- Runner on the right side of a drive tray; slides in a server's bay.
- Datum: under the middle of the drive's front face; x right, y back, z up, in mm.
- Steel side: outer face x 51.61. It has 2.0 holes at y 9.5, 63 and 126.5, z 5.6, in dimples raised 0.8 toward the rail, 3.8 across the top and 5.4 at the base.
- Two steel tongues, 4 wide, stand out 1.5 at y/z 138/19.2 and 135/4.5.
- Steel springs, 3 wide, move through at z 5.6, y 22.5 to 51.5 and 83 to 112.
- Drive screws, 82° countersunk heads up to 7 across, 4.9 at the steel's outer face: y 16.9 and 118.5, z 6.81; fitted from outside.
- Cable, 7 x 0.3, on the steel at z 14.2; it bulges 2 ahead of y 8.
- Bay: wall x 54.9; track z 0.2 to 21.4 behind y 5.
- Tray's front part, backed with sheet steel: back face y -3.9.
- UL 94 V-0; 200,000 a year.

A smooth runner full of windows, all facing one way, suits a simple two-plate mould. The material is PC-ABS V0.

The rail is 3 mm thick, which leaves 0.3 mm to the bay wall. It is 20.4 mm high in the track, with a shallow bump on each edge that reaches just past the track's height. A slot behind each bump lets it spring, so the tray doesn't rattle up and down. The rear end tapers by 0.5 mm over 8 mm to find the track.

Three 1.8 mm studs pass through the steel and are heat-staked in its dimples, so no screws are needed. The program draws them staked. They are moulded straight, 3.46 mm long from the floor of their recesses, and the last 3 mm melts into a head 3.6 mm across. Slots over the two tongues hold the tail at its height.

Windows 29 x 4 mm free the springs. The screw openings are 7.4 mm wide and stay 0.15 mm off the countersunk heads, so the screws clamp on steel and not on plastic. A channel 7.4 mm wide and 0.5 mm deep covers the cable, and a window at the front takes its bulge.

CAD program (CadQuery, mm):

```python
"""Right rail."""

from math import asin, cos, radians, sin, tan
import cadquery as cq

SEAT = 51.15  # x of the steel side's inner face
DRIVE_LENGTH, HOLE_FROM_END, HOLE_PITCH, HOLE_HEIGHT = 147, 28.5, 101.6, 6.35
DRIVE_HOLES = [DRIVE_LENGTH - HOLE_FROM_END - HOLE_PITCH, DRIVE_LENGTH - HOLE_FROM_END]
REAR = -4
HEIGHT = 25.5
FLEX_T = 0.3
FLEX_W = 7
FLEX_Z = 14.2
CHANNEL_W = FLEX_W + 0.4
CHANNEL_DEPTH = FLEX_T + 0.2
LINER_T = 0.46
LINER_OUT = SEAT + LINER_T
HOLE_Z = LINER_T + HOLE_HEIGHT
SINK_D = 4.9
SINK_ANGLE = 82
RAIL_HOLE_D, RAIL_SINK_D = 6, 7.4
SINK_RIM = ((RAIL_SINK_D - SINK_D) / 2 - 0.15) / tan(radians(SINK_ANGLE / 2))
BOW_ROOTS = (51.5, 112)
BOW_Z = 5.6
BOW_W = 3
BOW_SLOT = 29
STAKES, STUD_D, DIMPLE_D, DIMPLE_H = [(9.5, BOW_Z), (63, BOW_Z)], 1.8, 3.8, 0.8
REAR_STAKE = (126.5, BOW_Z)  # holds the tail to the steel
RIGHT_KEYS = [(138, 18, 1), (135, 5.7, -1)]
SHIELD_T = 0.1
SHIELD_BACK = REAR + SHIELD_T
RAIL_Z, BUMP, BUMP_Y = (0.6, 21), 0.6, (24, 46)
RAIL_T = 3
RAIL_STAKES = [*STAKES, REAR_STAKE]
RAIL_REAR = [(144, 3), (DRIVE_LENGTH, RAIL_Z[1])]
RAIL_FRONT = [(1, RAIL_Z[1]), (-2, 22.5), (SHIELD_BACK + 0.05, 25)]

(low, high), (y0, y1) = RAIL_Z, BUMP_Y
middle = (y0 + y1) / 2
outer = LINER_OUT + RAIL_T


def side_plane(depth=0):
    """Workplane parallel to the rail's inner face, depth into the rail."""
    return cq.Workplane("YZ", origin=(LINER_OUT + depth, 0, 0))


def rounded_slots(points, length, width, radius):
    """Rounded rectangles through the rail's thickness."""
    return side_plane().pushPoints(points).rect(length, width).extrude(RAIL_T).edges("|X").fillet(radius)


def arc_slot(z, way, width=1):
    """Curved slot through the rail's thickness, beside the bump at z."""
    half, rise, r = (y1 - y0) / 2 - 1.5, 1.4 - 0.95, width / 2
    radius = (half**2 + rise**2) / (2 * rise)
    angle = asin(half / radius)
    centre = z - way * (0.95 + radius)

    def at(distance, turn):
        return (middle + distance * sin(turn), centre + way * distance * cos(turn))

    end_y, end_z = at(radius, angle)
    tip_y, tip_z = end_y + r * cos(angle), end_z - way * r * sin(angle)
    return (
        side_plane()
        .moveTo(*at(radius + r, -angle))
        .threePointArc(at(radius + r, 0), at(radius + r, angle))
        .threePointArc((tip_y, tip_z), at(radius - r, angle))
        .threePointArc(at(radius - r, 0), at(radius - r, -angle))
        .threePointArc((2 * middle - tip_y, tip_z), at(radius + r, -angle))
        .close()
        .extrude(RAIL_T)
    )


bar = (
    side_plane()
    .moveTo(y1, low)
    .polyline([(105, low), *RAIL_REAR, (y1, high)], includeCurrent=True)
    .threePointArc((middle, high + BUMP), (y0, high))
    .polyline([*RAIL_FRONT, (RAIL_FRONT[-1][0], 4), (5, low), (y0, low)], includeCurrent=True)
    .threePointArc((middle, low - BUMP), (y1, low))
    .close()
    .extrude(RAIL_T, taper=1)
)

for z, way in ((low, -1), (high, 1)):  # slots that let the bumps spring in the bay's track
    bar = bar.cut(arc_slot(z, way))
bar = bar.cut(rounded_slots([(y - BOW_SLOT / 2, BOW_Z) for y in BOW_ROOTS], BOW_SLOT, BOW_W + 1, 0.4))

sinks = [(y, HOLE_Z) for y in DRIVE_HOLES]
bar = (
    bar.copyWorkplane(side_plane(SINK_RIM))
    .pushPoints(sinks)
    .cskHole(RAIL_HOLE_D, RAIL_SINK_D, SINK_ANGLE, depth=RAIL_T)
)
bar = bar.cut(side_plane(SINK_RIM).pushPoints(sinks).circle(RAIL_SINK_D / 2).extrude(RAIL_T))

# lead-in
bar = bar.cut(
    cq.Workplane("XY")
    .polyline([(outer, DRIVE_LENGTH - 8), (outer, DRIVE_LENGTH), (outer - 0.5, DRIVE_LENGTH)])
    .close()
    .extrude(HEIGHT)
)

for y, z in RAIL_STAKES:
    dimple = cq.Solid.makeCone(
        DIMPLE_D / 2 + DIMPLE_H + 0.15, DIMPLE_D / 2 + 0.15, DIMPLE_H,
        cq.Vector(LINER_OUT, y, z), cq.Vector(1, 0, 0),
    )
    bar = bar.cut(cq.Workplane(obj=dimple))
head = DIMPLE_H - 0.05
studs = side_plane(DIMPLE_H).pushPoints(RAIL_STAKES).circle(STUD_D / 2).extrude(-LINER_T)
heads = side_plane(DIMPLE_H - LINER_T).pushPoints(RAIL_STAKES).circle(STUD_D).extrude(-head)
bar = bar.union(studs).union(heads)

bar = bar.cut(rounded_slots([(y, z + way * 1.3) for y, z, way in RIGHT_KEYS], 8, 1.3, 0.4))
bar = bar.cut(rounded_slots([(SHIELD_BACK, FLEX_Z - 1)], 24.5, 9.4, 0.5))  # window over the cable

# cable channel
bar = bar.cut(
    side_plane()
    .center(0, FLEX_Z)
    .rect(DRIVE_LENGTH, CHANNEL_W, centered=(False, True))
    .extrude(CHANNEL_DEPTH)
)

result = bar
```
